A wind tunnel support has a swinging arm with a long boom standing out at right angles from its tip. This is the arm's main member.

1. It spans 740 mm between two flat steel plates, square to its axis: 298 × 302 mm at the inner end, 344 mm round at the outer end. It is centred on both.
2. The boom's overhang twists it by up to 12 kN m at the arm's lowest position. At the highest, 9.3 kN m bends it sideways.
3. Axial load is about 9 kN of compression.
4. It may twist by no more than 0.1° over its length, since the model hangs 2.3 m out on the boom.
5. It is painted steelwork indoors, and brackets are attached along it.
6. One a year.

Twist governs here, and a closed round section resists it best for its weight. Standard S235 pipe, sawn square at 740 mm, welds straight on to both plates.

The size is 219 × 12.5 mm. It leaves about 39 mm of the inner plate on each side for the weld. Its polar moment is 86.8 million mm⁴, so 12 kN m turns it by 12·10⁶ × 740 / (80,000 × 86.8·10⁶) = 0.0013 rad, or 0.07°. That moves the model 3 mm. The same pipe with a 6.5 mm wall would twist 0.13° and miss the limit.

Stress is low: 15 MPa of shear from the twist, and 23 MPa from sideways bending at the other end of travel. A stronger steel would gain nothing, because it is no stiffer.

The part in build123d (millimetres):

```python
"""Arm tube."""

import math
from build123d import *

def tan(a):
    return math.tan(math.radians(a))


TAP_RUNOUT = 3  # pitches of core hole under a blind thread
REAM_STOCK, REAM_RUNOUT = 0.3, 1.5
DRILL_POINT = 118
ARM_PIPE = (219, 12.5)
ROOT_R = 225
ARM_FLANGE_R = 965
ARM_TUBE_L = ARM_FLANGE_R - ROOT_R


def revolved(profile, plane=Plane.XZ):
    """A round solid from its half section, (radius, z) point by point."""
    with BuildPart() as part:
        with BuildSketch(plane):
            Polygon(*profile, align=None)
        revolve(axis=Axis(plane.origin, plane.y_dir))
    return part.part


def core(holes):
    """Diameter and full depth of the drill that goes before the tap or reamer."""
    if holes.kind == "tap":
        return round(round((holes.d - holes.pitch + 0.02) / 0.1) * 0.1, 1), holes.depth + TAP_RUNOUT * holes.pitch
    if holes.kind == "ream":
        return round(holes.d) - (REAM_STOCK if holes.d <= 13 else 0.25), holes.depth + REAM_RUNOUT
    return holes.d, holes.depth


def drill(*sets):
    """Cuts sets of holes into the part that is being built."""
    for holes in sets:
        r, (d, deep) = holes.d / 2, core(holes)
        profile = [(0, 0), (r, 0), (r, -holes.depth)]
        if holes.sink:
            profile[1:2] = [(holes.sink[0] / 2, 0), (holes.sink[0] / 2, -holes.sink[1]), (r, -holes.sink[1])]
        if holes.through:
            profile += [(0, -holes.depth)]
        else:
            profile += [(d / 2, -holes.depth), (d / 2, -deep)] * (d < holes.d) + [(0, -deep - d / 2 / tan(DRILL_POINT / 2))]
        hole = revolved(profile)
        add([holes.on.location * Pos(x, y) * hole for x, y in holes.at], mode=Mode.SUBTRACT)


def ring(d, bore, length, z=0):
    return revolved([(bore / 2, z), (d / 2, z), (d / 2, z + length), (bore / 2, z + length)])


def pipe(size, length, *sets):
    with BuildPart() as part:
        add(ring(size[0], size[0] - 2 * size[1], length))
        drill(*sets)
    return part.part


result = pipe(ARM_PIPE, ARM_TUBE_L)
```
